Wires rise through the middle of a robot's waist drive, which is full of grease. A fixed tube has to keep the two apart. Heights are measured up from the underside of the base's deck, on the waist axis.

- Deck: bore 48 H7 from 0 to 20 mm; four M4 threads on a 60 mm circle at 45°; round the bore a recess 51.9 across and 1.2 deep for an O-ring 48.5 × 1.5.
- A shaft seal for 48 mm, fixed in the turret, runs on the tube between 122 and 130 mm at 35 rpm.
- A gear with a 50 mm bore turns round it at 1150 rpm, from 97 to 120 mm.
- A rubber bush closes the way above 134 mm.
- A plastic liner, 42 mm outside, is pressed 20 mm into the lower mouth.
- Below the deck, keep within 76 mm across.
- Number needed: 600 a year.

Seal and deck bore set the outside at 48 mm; I finish it at 47.96, which also leaves 1 mm to the spinning gear. The liner sets the bore at 42. The 3 mm wall between them is ample, since the tube carries only the seal's drag.

It ends 131 mm above the deck's underside: past the seal, and 3 mm short of the rubber bush. Its edges are chamfered by 1 mm, which would be too little at the top. The tube goes up into the seal against its lip, and such a chamfer would bring the end down only to 46 mm at a steep 45°; a seal for 48 mm wants about 44.5 mm and a gentle slope, or the lip may fold or be cut. So the top has a 25° taper, 3.7 mm long, down to 44.5 mm. The edge beyond it is broken by 0.3 mm and the bore's chamfer there reduced to 0.5 mm, which leaves a flat rim 0.45 mm wide. The taper starts at 127 mm, above the lip, which sits in the seal's lower half.

The flange is 69 mm across and 4 thick. M4 heads on the 60 mm circle reach 67 mm, so they sit fully on it. It covers the O-ring's recess and squeezes the 1.5 mm cord to 1.2, which keeps grease from creeping down the bore.

C45 hollow bar saves boring out most of the metal and gives the seal a harder track than mild steel. It is turned, drilled with four holes, and then plunge-ground to Ra 0.2 to 0.8 µm where the seal runs, since the fine spiral that turning leaves would carry grease past the lip.

CAD program (CadQuery, mm):

```python
"""Cable tube of the waist axis, J1. z runs up from the underside of the base's foot, so the deck's underside lies at z = 70."""

import cadquery as cq

DECK_UNDER = 70
J1_TUBE_MOUTH = DECK_UNDER - 4
# (diameter, z) along the outside, then back down the bore.
# The top's taper of 25 degrees spreads the seal's lip. The small chamfers at its end are written out, since two of 1 mm would overlap on the rim
J1_TUBE = [
    (69, J1_TUBE_MOUTH), (69, DECK_UNDER), (47.96, DECK_UNDER), (47.96, 197), (44.5, 200.7), (43.9, 201),
    (43, 201), (42, 200.5), (42, J1_TUBE_MOUTH),
]

tube = (
    cq.Workplane("XZ")
    .polyline([(d / 2, z) for d, z in J1_TUBE])
    .close()
    .revolve(360, (0, 0, 0), (0, 1, 0))
)

# Both rims of the flange, then the mouth of the bore
tube = tube.edges(cq.selectors.RadiusNthSelector(-1)).chamfer(1)
tube = tube.faces("<Z").edges(cq.selectors.RadiusNthSelector(0)).chamfer(1)

J1_TUBE_HOLES = (
    cq.Workplane("XY", origin=(0, 0, J1_TUBE_MOUTH))
    .polarArray(60 / 2, 45, 360, 4)
    .circle(4.5 / 2)
    .extrude(DECK_UNDER - J1_TUBE_MOUTH)
)

result = tube.cut(J1_TUBE_HOLES)
```
